A small water pump feeds the spray of a gas scrubber in an electrolyser hall. It needs a firm base on the floor slab that brings it level with the scrubber's outlet. Make 20 a year.

Positions are in mm from the pump's inlet face, on its shaft; y runs from the motor toward the inlet.

- The scrubber's outlet lies 420 above the slab, and the suction pipe runs level. The pump's shaft is 120 above the underside of its foot.
- The foot plate covers x ±140, y −433 to −238, and is 15 thick. Two screws, 10 × 80, hold it at (±120, −335).
- The motor ends at y −480.
- The pump weighs 31 kg, and its motor gives 5 N m at 2,860 rpm.
- A cable duct opens in the slab from x 205 onward, beside the foot.
- The floor may be wet.

Height decides this part: 420 less the pump's 120 leaves 300, and the suction pipe then runs level without a high point that could trap air.

I pour it in concrete, as a block 350 × 790 × 300. At about 200 kg (0.083 m³ × 2,400 kg/m³) it weighs six times as much as the pump, which helps to keep it quiet.

The width leaves 35 beyond each side of the foot plate, and 30 to the duct's opening. Lengthwise the block starts 30 beyond the motor and runs on for 280 under the suction pipe.

Two pilot holes of Ø8 take the screws, 55 from the sides. The screws reach 65 into the concrete, while the holes are 150 deep, so drilling dust can't stop them short. The top edges have a chamfer of 10.

The model, in build123d:

```python
"""Pump plinth. Its origin is the block's lower corner at the motor's end: x -175, y -510 from the pump's inlet face, and 420 below its shaft."""

from build123d import *

Z = Vector(0, 0, 1)
DN50 = (60.3, 4, 120)
FLOOR = 400
PUMP_PLINTH = (10860, 11210, 1310, 2100, 700)
POWER_DUCT_X, POWER_DUCT_Y, CONTROL_DUCT_X, CONTROL_DUCT_Y = 11005, 11235, 12300, 2850
RECTIFIER_DUCT_W = 600
PURGE_AT = (12550, 6670)
RISERS = {  # x, y, length and width of the ways up from the ducts
    "transformer": (2190, POWER_DUCT_Y, 760, 370), "thermometer": (1170, POWER_DUCT_Y + 135, 50, 50), "rectifier": (POWER_DUCT_X, 9850, RECTIFIER_DUCT_W, 320),
    "controls": (CONTROL_DUCT_X, 9700, 300, 240), "stand": (CONTROL_DUCT_X + 40, 6600, 120, 120), "holder": (16960, 4750, 100, 100),
    "spray pump": (11290, 1530, 100, 100), "spray gauge": (11190, CONTROL_DUCT_Y - 90, 50, 50), "skid": (8300, CONTROL_DUCT_Y, 220, 220),
    "purifier": (5110, CONTROL_DUCT_Y + 100, 1520, 100), "nitrogen": (*PURGE_AT, 60, 60), "feed water": (12750, 6250, 100, 100)}
EARTH_SLEEVES = {  # where each bond goes down to the site's earth grid
    "stack": (9700, 7910), "stand": (12750, 7910), "negative pole": (11390, 7910), "scrubber": (13730, 3510), "holder": (18175, 3815), "skid": (9000, 3160),
    "purifier": (5900, 2790), "transformer": (1520, 11100), "cabinet": (10420, 9800)}
HOSE_SLEEVES = {  # where a hose goes down to the site's water, drain, nitrogen or vent line
    "oxygen sample": (13860, 5620), "hydrogen sample": (13860, 7200), "blowdown drain": (6740, 1610),
    "seal fill": (10520, 9085), "seal overflow": (10590, 9085), "holder drain": (15258, 1328),
    "packing vent": (8140, 1655), "packing purge": (8030, 2125), "intercooler drain": (8065, 1675), "receiver drain": (9420, 1900), "dryer vent": (4690, 2785)}
LYE_WATER_SLEEVES = {"lye cooler flow": (13890, 5750), "lye cooler return": (13890, 5950)}
SLEEVE_D, WIDE_SLEEVE_D = 40, 90
ANCHOR_L = 150
ANCHOR_PILOT = 13
SMALL_ANCHOR_PILOT = 8
SPRAY_PUMP = (120, 190, 290, 200, DN50)
SPRAY_PUMP_AT = (11035, 1820, PUMP_PLINTH[4])
ON_BASE = (Align.CENTER, Align.CENTER, Align.MIN)


def at(origin, z=Z, x=None):
    """The place of a piece whose own z and x axes point along z and x."""
    return Plane(origin=origin, x_dir=x, z_dir=z).location


def cuboid(x0, x1, y0, y1, z0, z1, mode=Mode.ADD):
    with Locations(((x0 + x1) / 2, (y0 + y1) / 2, (z0 + z1) / 2)):
        Box(abs(x1 - x0), abs(y1 - y0), abs(z1 - z0), mode=mode)


def boss(start, way, length, d, mode=Mode.ADD):
    with Locations(at(start, way)):
        Cylinder(d / 2, length, align=ON_BASE, mode=mode)


def bore(start, way, length, d):
    boss(start, way, length, d, Mode.SUBTRACT)


def drill(holes, z, depth):
    """Upright holes (x, y, d) from z upward."""
    for x, y, d in holes:
        bore((x, y, z), Z, depth, d)


def cut_risers(x0, y0, z=0):
    """Through a slab, plinth or floor plate whose origin lies at x0, y0."""
    for x, y, length, width in RISERS.values():
        with Locations((x - x0, y - y0, z)):
            Box(length, width, FLOOR, align=ON_BASE, mode=Mode.SUBTRACT)


def cut_sleeves(x0, y0):
    for sleeves, d in ((EARTH_SLEEVES, SLEEVE_D), (HOSE_SLEEVES, SLEEVE_D), (LYE_WATER_SLEEVES, WIDE_SLEEVE_D)):
        drill([(x - x0, y - y0, d) for x, y in sleeves.values()], 0, FLOOR)


def plinth(x0, x1, y0, y1, top, anchors=(), pilot=ANCHOR_PILOT):
    """A block from its near corner, drilled for the anchors that fall on it."""
    with BuildPart() as part:
        cuboid(0, x1 - x0, 0, y1 - y0, 0, top - FLOOR)
        chamfer(part.edges().group_by(Axis.Z)[-1], 10)
        drill([(x - x0, y - y0, pilot) for x, y in anchors if x0 < x < x1], top - FLOOR - ANCHOR_L, ANCHOR_L)
        cut_risers(x0, y0)
        cut_sleeves(x0, y0)
    return part.part


def spray_pump_anchors():
    return [(SPRAY_PUMP_AT[0] - y, SPRAY_PUMP_AT[1] + x) for x, y in pump_feet(SPRAY_PUMP)]


def pump_feet(size):
    _, motor_d, motor_l, _, _ = size
    return [(-190 - motor_l / 2, s * (motor_d / 2 + 25)) for s in (-1, 1)]


result = plinth(*PUMP_PLINTH, spray_pump_anchors(), SMALL_ANCHOR_PILOT)
```
